In a lamp's swivel joint, a zinc spindle turns in a nylon wall and a spring sets the friction. This part goes between the spring and the wall. Sizes are from the spindle's axis.

- The wall's bore is 8 mm; its inner face is flat for at least 8 mm round the axis.
- The spindle's end is 7 mm across with two flats 6.3 mm apart, and is threaded for a nut.
- The disc spring is 14 mm outside and 7.2 mm inside, and presses with 120 N.
- The joint swings 180 degrees, many times a day. The nut must not be worked loose by it.
- The friction should stay even, without lubricant, in a dry room.
- Needed: 90,000 a year.

If the nut or spring rubbed on the wall, every swing would try to turn the nut. This washer takes the rubbing instead and passes its torque to the spindle's flats.

Its hole copies the spindle with 0.1 mm of play: 7.1 mm round, with flats 6.4 mm apart. At a friction of 0.2 and a mean radius of 5.5 mm, 120 N gives 0.13 N·m. The flats carry that easily.

The outside is 14 mm, the same as the spring, so the spring's rim is supported all round and the part stays inside the flat area.

I stamp it from 0.8 mm stainless steel 304. One stroke cuts the keyed hole and the outline, and the steel needs no plating that could wear off on the nylon. Tumbling removes the burr, which would otherwise cut into the wall.

The model, in CadQuery:

```python
"""Swivel washer. Keyed to the spindle: it rubs on the nylon wall, so that no torque reaches the nut"""

import cadquery as cq

SWIVEL_SPRING = (7.2, 14, 0.35, 0.5)  # 0.8 high when free, 120 N as fitted
stem_d = 7
stem_flats = 6.3
washer_t = 0.8


def stem_section(length, play=0):
    flats = cq.Workplane("XY").rect(stem_flats + play, 2 * stem_d).extrude(length)
    return cq.Workplane("XY").circle((stem_d + play) / 2).extrude(length).intersect(flats)


result = (
    cq.Workplane("XY")
    .circle(SWIVEL_SPRING[1] / 2)
    .extrude(washer_t)
    .cut(stem_section(washer_t, 0.1))
)
```
